- Gives two M4 screws something to bite on, where the lower tail of a plastic control head is held to a column.
- Datum: the back face of the column's steel box section, which is 80 mm wide with corners of R6 and stands upright.
- The tail's inner face lies 8.1 mm behind that face. Its wall is 3 mm thick.
- Screws: M4 x 10, 50 mm apart, level, 7 mm above the tail's lower edge. A sheet cover starts below that edge and must come off rearward.
- People lean on the head; the screws keep its tail from pulling away.
- 100 a year, indoors.

The box section's wall is too far from the plastic to take the screws without bending the tail inward. A solid pad fills the gap: 8 mm of the 8.1, so the tail is drawn only 0.1 mm.

The thickness also serves the thread. Almost 7 mm of an M4 x 10 screw enters the pad, nearly ten turns, and its tip stops short of the column.

The pad is 66 mm wide, 8 mm beyond each screw. That fits on the 68 mm of flat between the section's rounded corners, so it lies true for welding. It is 14 mm high, centred on the screws, so its lower edge is level with the tail's and leaves the sheet cover free.

It is laser cut from S235 plate, drilled and tapped before welding. The corners are rounded to 4 mm.

CAD program (FreeCAD, mm):

```python
"""Tail pad. Takes the two screws of the head's tail.

Drawn lying flat, about the middle between the screws: z = 0 is the face on the column, z points rearward and y up.
"""

import FreeCAD as App
import Part
from FreeCAD import Vector

SIDES = (-1, 1)  # left and right

TAIL_Z = 815
TAIL_PAD_Z, TAIL_PAD_T = TAIL_Z + 7, 8
SHELL_SCREW_PITCH = 50


def slab(length, width, z0, z1, r):
    """A box about the z axis, its upright edges rounded by r."""
    box = Part.makeBox(length, width, z1 - z0, Vector(-length / 2, -width / 2, z0))
    upright = [e for e in box.Edges if abs(e.Vertexes[0].Z - e.Vertexes[1].Z) > 1e-6]
    return box.makeFillet(r, upright)


SPINE_PAD_TAPS = {4: [Vector(i * SHELL_SCREW_PITCH / 2, 0, 0) for i in SIDES]}
height = 2 * (TAIL_PAD_Z - TAIL_Z)
thickness = TAIL_PAD_T

pad = slab(SHELL_SCREW_PITCH + 16, height, 0, thickness, 4)
for size, points in SPINE_PAD_TAPS.items():
    for p in points:
        pad = pad.cut(Part.makeCylinder(size / 2, thickness, p))

result = pad
Part.show(result)
```
